Design the upper cover for a robot's outer arm. It hides belts, motors and cables, and stands beside bare electronics, so it must conduct. Heights count from the seam with the arm's casting, lengths from the elbow axis toward the tool.
- Seam outline: an arc of radius 83 about −27, an arc of radius 49.5 about 255, and flat arcs of radius 1,050 between them.
- Four M4 screws come up from the casting at (−44, ±73.5) and (208.5, ±54.5).
- Cables arch up to 157 behind the elbow; motors reach about 105 near 93.
- The tool shaft rises at 250. Its Ø37 collar travels through the cover, down to 49. Fingers must not reach the belts there.
- A 122 × 92 connector panel with six M4 screws faces up and forward, with its middle at 111. From there the screws lie at −55.5, 0 and 55.5 along the slope and ±41 across it.
- An M22 lamp sits on top.
- Moulds open straight, without slides.
- 1,500 a year.

The shape is curved all round and must conduct, so I mould it in ABS and nickel plate it. Walls are 3 mm and lean inward all the way up, which lets a two-part mould open. The roof is at 173.5, which clears the cable arch.

From there a 19° slope carries the panel. Its opening runs straight up, in the mould's direction. Under the panel's edge the wall thickens to 4.5 mm, so that 4 mm threaded inserts fit; their holes are drilled afterwards, square to the slope.

Round the tool shaft stands a Ø68 collar with a Ø42 hole, 2.5 mm clear of the moving collar. A thin sleeve continues the hole down to 55 and keeps fingers and grease off the belts.

The screws come from below, and a thread in a thin plastic rim would strip. So the rim has four flats between ribs, where tapped metal lugs are bonded. The lamp gets a flat Ø36 pad.

CAD program (CadQuery, mm):

```python
"""Cover. x counts from the elbow axis toward the tool; the seam lies at z = 445."""

import math
import cadquery as cq

ARM2_L = 250
TAIL_X, TAIL_R, NOSE_X, NOSE_R, FLANK_R = -27, 83, 255, 49.5, 1050  # outline at the seam
SEAM = 445
COVER_SCREWS = [(-44, 73.5), (208.5, 54.5)]
BAND_TOP, BAND_BLEND, COVER_WALL, COVER_EDGE, COLLAR_BLEND = 457.5, 1.2, 3, 3.5, 2
COVER_SIDE = [(450, 1.9, 1.9), (500, 3.8, 3.8), (540, 7.3, 7.3), (580, 11.5, 12.3), (625, 16.5, 20.5)]  # height, inset at sides and tail
ROOF_Z, SLOPE, SLOPE_END = 618.5, 19, (184, 561)
SLOPE_START = SLOPE_END[0] - (ROOF_Z - SLOPE_END[1]) / math.tan(math.radians(SLOPE))
ROOF = [(-120, 615, 0), (-50, ROOF_Z, 300), (SLOPE_START, ROOF_Z, 80), (*SLOPE_END, 20), (246, 511, 190), (315, 490.5, 0)]  # x, z, blend
COLLAR_D, COLLAR_TOP, COLLAR_DRAFT, COLLAR_HOLE = 68, 536, 3.5, 42
GUARD_Z, GUARD_WALL = 500, 1.3  # sleeve in the collar that keeps fingers and grease off the belts
LUG_SIZE, LUG_FACING, LUG_RIB, GLUE_LINE = (8, 16, 9), (103, 78), 2, 0.05  # tapped blocks, bonded between two ribs inside the rim
INSERT_D = 5
LAMP_X, LAMP_THREAD, LAMP_PAD, LAMP_PAD_Z = -9.5, 22, 36, (ROOF_Z - 3.5, ROOF_Z + 1)
PANEL_X, PANEL_SIZE, PANEL_OPENING, PANEL_FRAME = 111, (122, 92), (100, 72), 1.5
PANEL_Z = SLOPE_END[1] + (SLOPE_END[0] - PANEL_X) * math.tan(math.radians(SLOPE))
PANEL_SCREWS = [(x, y) for x in (-55.5, 0, 55.5) for y in (-41, 41)]


def tan(degrees):
    return math.tan(math.radians(degrees))


def rounded(points):
    """A polygon in XZ with round corners; a point's third number is its own radius."""
    outline = cq.Wire.makePolygon([cq.Vector(x, 0, z) for x, z, _ in points], close=True)
    for x, z, r in points:
        if r:
            corner = min(outline.Vertices(), key=lambda v: (v.Center() - cq.Vector(x, 0, z)).Length)
            outline = outline.fillet2D(r, [corner])
    return outline


def turned(profile):
    """A body of revolution about z from (diameter, z) corners."""
    return (
        cq.Workplane("XZ")
        .polyline([(d / 2, z) for d, z in profile])
        .close()
        .revolve(360, (0, 0, 0), (0, 1, 0))
    )


def boss(d, top, bottom, draft):
    """A drafted round, d across at top."""
    return turned([(0, top), (d, top), (d + 2 * abs(top - bottom) * tan(draft), bottom), (0, bottom)])


def arm2_outline(z, inset, tail_inset=None):
    """Four tangent arcs: tail, flanks and nose."""
    tail = cq.Vector(TAIL_X + (tail_inset or inset) - inset, 0, 0)
    nose, a, b = cq.Vector(NOSE_X, 0, 0), FLANK_R - TAIL_R, FLANK_R - NOSE_R
    along = (a**2 - b**2 + (nose.x - tail.x) ** 2) / (2 * (nose.x - tail.x))
    centre = cq.Vector(tail.x + along, -math.sqrt(a**2 - along**2), 0)
    p, m, q = (
        centre + (toward - centre).normalized() * (FLANK_R - inset)
        for toward in (tail, (tail + nose) * 0.5, nose)
    )
    other = lambda point: (point.x, -point.y)
    return (
        cq.Workplane("XY", origin=(0, 0, z))
        .moveTo(q.x, q.y)
        .threePointArc((m.x, m.y), (p.x, p.y))
        .threePointArc((tail.x - TAIL_R + inset, 0), other(p))
        .threePointArc(other(m), other(q))
        .threePointArc((nose.x + NOSE_R - inset, 0), (q.x, q.y))
        .wire()
        .val()
    )


PANEL = cq.Location((PANEL_X, 0, PANEL_Z), (0, 1, 0), SLOPE)  # the slope under the user panel


def cover_dome(wall=0):
    """Sides, roof and quill collar; less wall, the room under them."""
    low = SEAM - 1 if wall else COVER_SIDE[0][0]
    sides = cq.Solid.makeLoft(
        [arm2_outline(low if k == 0 else z, side + wall, tail + wall) for k, (z, side, tail) in enumerate(COVER_SIDE)]
    )
    above = rounded(ROOF + [(ROOF[-1][0], 700, 0), (ROOF[0][0], 700, 0)])
    if wall:
        above = above.offset2D(wall)[0]
    dome = cq.Workplane(obj=sides).cut(cq.Workplane("XZ").add(above).toPending().extrude(100, both=True))
    dome = (
        dome.faces("%BSPLINE")
        .edges()
        .filter(lambda e: e.BoundingBox().zmin > BAND_TOP)
        .fillet(COVER_EDGE - wall / 2)
    )
    collar = (
        boss(COLLAR_D - 2 * wall, COLLAR_TOP - wall, 480, COLLAR_DRAFT)
        .faces(">Z")
        .edges()
        .fillet(1.5)
        .translate((ARM2_L, 0, 0))
    )
    return (
        dome.union(collar)
        .faces("%CONE")
        .edges()
        .filter(lambda e: e.geomType() not in ("CIRCLE", "LINE"))
        .fillet(COLLAR_BLEND + wall / 2)
    )


def cover_band(wall=0):
    band = cq.Workplane(
        obj=cq.Solid.makeLoft([arm2_outline(SEAM - wall / 3, wall), arm2_outline(BAND_TOP - wall, wall + 0.15)])
    )
    if not wall:
        band = band.faces(">Z").edges().fillet(BAND_BLEND)
    return band


LUGS = [
    cq.Location((x, side * y, SEAM), (0, 0, 1), side * facing)
    for side in (-1, 1)
    for (x, y), facing in zip(COVER_SCREWS, LUG_FACING)
]  # x toward the wall


def lug_land():
    """A flat inside the band for a lug's glue, between two ribs that place the lug."""
    face, height = LUG_SIZE[0] / 2 + GLUE_LINE, BAND_TOP - SEAM
    spread = 2 * (height + 2) * tan(0.6)
    land = (
        cq.Workplane("XY", origin=(face - LUG_RIB + (LUG_RIB + 4) / 2, 0, height))
        .rect(LUG_RIB + 4, LUG_SIZE[1] + 2 * LUG_RIB)
        .extrude(-height - 2, taper=0.6)
    )
    # the lug's place widens downward
    place = (
        cq.Workplane("XY", origin=(0, 0, -2))
        .rect(2 * face + spread, LUG_SIZE[1] + 2 * GLUE_LINE + spread)
        .extrude(height + 2, taper=0.6)
    )
    return land.cut(place)


def panel_frame():
    outline = cq.Sketch().rect(PANEL_SIZE[0] + 6, PANEL_SIZE[1] + 6).vertices().fillet(6)
    return (
        cq.Workplane(cq.Plane(PANEL * cq.Location((0, 0, 0.5 - COVER_WALL))))
        .placeSketch(outline)
        .extrude(-PANEL_FRAME - 0.5, taper=45)
    )


def cover_openings():
    outline = cq.Sketch().rect(PANEL_OPENING[0] + 1, PANEL_OPENING[1] + 1).vertices().fillet(5)
    panel = cq.Workplane("XY", origin=(PANEL_X, 0, PANEL_Z - 30)).placeSketch(outline).extrude(55, taper=1)
    lamp = cq.Workplane("XY", origin=(LAMP_X, 0, ROOF_Z - 6)).circle(LAMP_THREAD / 2 + 0.2).extrude(8)
    quill = boss(COLLAR_HOLE, COLLAR_TOP + 1, GUARD_Z - 1, 0.6).translate((ARM2_L, 0, 0))
    return panel, lamp, quill


def cover_outside():
    pad = boss(LAMP_PAD, LAMP_PAD_Z[1], ROOF_Z - 1, 0).translate((LAMP_X, 0, 0))
    return cover_dome().union(cover_band()).union(pad)


def cover_room():
    pad = boss(LAMP_PAD - 2, ROOF_Z, LAMP_PAD_Z[0], 0).translate((LAMP_X, 0, 0))
    guard = boss(COLLAR_HOLE + 2 * GUARD_WALL + 0.8, GUARD_Z, COLLAR_TOP, 0.6).translate((ARM2_L, 0, 0))
    room = cover_dome(COVER_WALL).union(cover_band(COVER_WALL)).cut(panel_frame()).cut(pad).cut(guard)
    land = lug_land().val()
    for lug in LUGS:
        room = room.cut(cq.Workplane(obj=land.moved(lug)))
    return room


cover = cover_outside().cut(cover_room())
for opening in cover_openings():
    cover = cover.cut(opening)

result = (
    cover.copyWorkplane(cq.Workplane(cq.Plane(PANEL)))
    .pushPoints(PANEL_SCREWS)
    .hole(INSERT_D, COVER_WALL + PANEL_FRAME + 1)
)
```
